Design the pin that locks a robot joint when power fails.

- Datum: the motor's lid, z up. The pin slides in a Ø3.3 hole through this lid, which is 6 mm thick there, 27 mm from the motor's axis.
- It must catch a star on the motor shaft: six teeth, tips at radius 24.9, from z = 2.3 to 3.8. When lifted it must clear them.
- A solenoid's plunger lifts it by 2.3 mm. The plunger ends in an M2.5 thread 3.5 mm long, its shoulder at z = 13 when lifted. The solenoid guides the plunger from z = 15.6 up, with 0.1 mm of play.
- A fixed cover from z = 7.5 to 10 has a Ø5.2 hole for it.
- Load: a slipping clutch in the star limits the rotor's blow to 1.8 N m, or about 76 N on the pin. The star's own 8 g come on top, at up to 50 turns a second.
- The solenoid is weak, so the pin must be light.
- 30 a year.

All its features are round, so the pin is turned in one go from C45.

The tip is Ø3 and stays in the lid's hole at both ends of the stroke: 3.5 mm deep when lifted, 5.8 when dropped. The lid doesn't take the whole blow, though. The tip has 0.3 mm of play there and the plunger only 0.1 mm in its guide, so the pin can bear on its lower end and on that guide, 21 mm apart. The 76 N act about 3 mm above the lid, which leaves 45 N to the lid and 31 N to the solenoid. Just under the head the tip sees 45 N x 7.5 mm = 340 N mm, or some 130 MPa. C45 bears more than twice that. Whether the solenoid bears 31 N from the side must be settled with its maker before the pin is made.

The star's own swing is too much for this pin. At 50 turns a second the star carries about 0.13 J, and the tip bends for good at less than 0.01 J. A better steel doesn't cure this. The lid's hole lets through a tip of Ø3.2 at most, and the 8 mm of it below the head are 64 mm³. In spring steel at 1500 MPa they store 1500² x 64 / (24 x 210 000) = 29 N mm, or less than 0.03 J, before they bend for good.

So the pin isn't fit for a power cut at full speed, and I see no pin within this brief that is. Before it is made, the lead engineer must choose between two ways:

- Lid, star and solenoid are laid out anew round a stouter pin, to take the 0.13 J.
- The joint's electronics store enough energy to brake the motor in a power cut, and to hold the pin up until the motor has all but stopped. Without that braking, a loaded arm would fall while the pin is up. This pin could then stay, but the brief's 50 turns a second would no longer hold for it, and a fault in those electronics could still drop it at full speed.

The head is Ø9 and 2 mm thick. It reaches in to radius 22.5 and so overlaps the teeth by 2.4 mm. Lifted, it hangs 0.6 mm above the star. Dropped, it covers the teeth's full thickness.

Above the head a Ø4.2 neck passes the cover's hole with 0.5 mm all round. It has an M2.5 thread, 4.2 mm deep, for the plunger. The whole pin is 16.5 mm long and weighs about 2 g.

The model, in CadQuery:

```python
"""Large brake pin, drawn lifted and on its own axis. The top of the motor's lid lies at z = 32."""

import cadquery as cq

BACK = (24, 32)
COLLAR = 33.5
STAR_T = 1.5
PIN, PIN_HEAD = 3, 9
BOARD = 46
LINING = 0.8  # of the brake star
PIN_LIFT = 0.6
PIN_THREAD = 2.5
PIN_NECK = 2.1
PITCH = 0.45  # coarse

# Its tip runs in the lid of the motor housing, which takes most of the clutch's blow; its head drops between the star's teeth.
star_z = COLLAR + LINING
tip, low, top = BACK[1] - PIN - 0.5, star_z + STAR_T + PIN_LIFT, BOARD - 1
high = low + STAR_T + 0.5

shank = (
    cq.Workplane("XY", origin=(0, 0, tip))
    .circle(PIN / 2)
    .extrude(low - tip)
    .faces("<Z").edges().chamfer(0.4)
)
head = (
    cq.Workplane("XY", origin=(0, 0, low))
    .circle(PIN_HEAD / 2)
    .extrude(high - low)
    .faces("<Z or >Z").edges().chamfer(0.2)
)
neck = (
    cq.Workplane("XY", origin=(0, 0, high))
    .circle(PIN_NECK)
    .extrude(top - high)
    .faces(">Z").edges().chamfer(0.3)
)

# The thread is plain, and its core is drilled two pitches deeper.
result = (
    head.union(shank).union(neck)
    .faces(">Z").workplane(origin=(0, 0, top))
    .hole(PIN_THREAD - PITCH, 4.2 + 2 * PITCH)
    .faces(">Z").workplane(origin=(0, 0, top))
    .hole(PIN_THREAD, 4.2)
)
```
